Design the level plate that keeps four extinguisher balls apart in a drone's dispenser and carries their cradles' hinges.

Datum is the dispenser's axis. A column of 56 x 84 mm with 13 mm corners passes through the middle, and M5 bolts at (±35, ±16) clamp the plate under bosses on its sides. The balls are 150 mm across, centred at (±92, ±92), just below the plate, and are laid in from above. Each hinge block hangs under the plate on the diagonal, 85 mm outward from its ball's centre, with two M3 screws 10.5 mm further out and 13 mm to each side. A spring coil 11.3 mm across and up to 15 mm long turns on the hinge's axis, 2 mm below the plate, between lugs that stand 22 mm apart. Each hinge pulls down with about 14 N at 2 g. The next dispenser stands 446 mm away. Powder and rain. 400 a year.

Seen from above this is four rings joined round a hole, so one flat laser cut makes it.

Each ball gets a 160 mm opening, 5 mm of room all round, so it drops in easily and falls out freely. The rings are 13 mm wide. They stand free at their outer sides, where hands and balls knock them during loading, so I take 4 mm 7075-T6, which yields at about twice the stress of 6061. Anodising keeps fire water off it.

On each diagonal the ring widens into a 52 mm pad that backs the hinge block. The spring's coil would foul the plate there, as it reaches 3.6 mm above the underside. A notch 22 mm wide clears it and ends 6.5 mm behind the axis. The column's opening has 0.3 mm of play on each side. About 6 mm of metal remains between its corners and the balls' openings. At 370 mm square, the plate stays 76 mm from the next one.

The model, in build123d:

```python
"""Hoop plate."""

import math
from build123d import *

BALL_PITCH = 184
CLEAR = {3: 3.4, 4: 4.5, 5: 5.5, 6: 6.6}  # ISO 273 medium clearance holes
COLUMN = (56, 84)
COLUMN_R = 13
COLUMN_BOLTS = [(x, y) for y in (16, -16) for x in (35, -35)]
HOOP_D = 160
HOOP_W = 13
HOOP_T = 4
HINGE_X = 85
HINGE_BODY, HINGE_WING, HINGE_SCREW = (-4.5, 15), (4, 52, 5), (10.5, 13)  # from and to; start, width and thickness of the stop wing; screws
SPRING_ROOM = 22
HOOP_NOTCH = 6.5


def turned(point, angle):
    v = Vector(*point).rotate(Axis.Z, angle)
    return v.X, v.Y


POCKET_TURNS = (45, 135, 225, 315)
BALL_CIRCLE = BALL_PITCH / math.sqrt(2)

with BuildPart() as hoop:
    with BuildSketch() as outline:
        Rectangle(BALL_PITCH, BALL_PITCH)
        with PolarLocations(BALL_CIRCLE, 4, POCKET_TURNS[0]):
            Circle(HOOP_D / 2 + HOOP_W)
        with PolarLocations(BALL_CIRCLE + HINGE_X, 4, POCKET_TURNS[0]):
            RectangleRounded(2 * HINGE_BODY[1], HINGE_WING[1], 3)
        fillet(outline.vertices().filter_by(lambda v: min(abs(v.X), abs(v.Y)) < 1), 6)
        with PolarLocations(BALL_CIRCLE, 4, POCKET_TURNS[0]):
            Circle(HOOP_D / 2, mode=Mode.SUBTRACT)
        with PolarLocations(BALL_CIRCLE + HINGE_X - HOOP_NOTCH, 4, POCKET_TURNS[0]):
            RectangleRounded(4 * HOOP_NOTCH, SPRING_ROOM, 2, mode=Mode.SUBTRACT)
        RectangleRounded(COLUMN[0] + 0.6, COLUMN[1] + 0.6, COLUMN_R, mode=Mode.SUBTRACT)
        with Locations(*COLUMN_BOLTS):
            Circle(CLEAR[5] / 2, mode=Mode.SUBTRACT)
        with Locations(*[turned((BALL_CIRCLE + HINGE_X + HINGE_SCREW[0], side * HINGE_SCREW[1]), a) for a in POCKET_TURNS for side in (1, -1)]):
            Circle(CLEAR[3] / 2, mode=Mode.SUBTRACT)
    extrude(amount=HOOP_T)

result = hoop.part
```
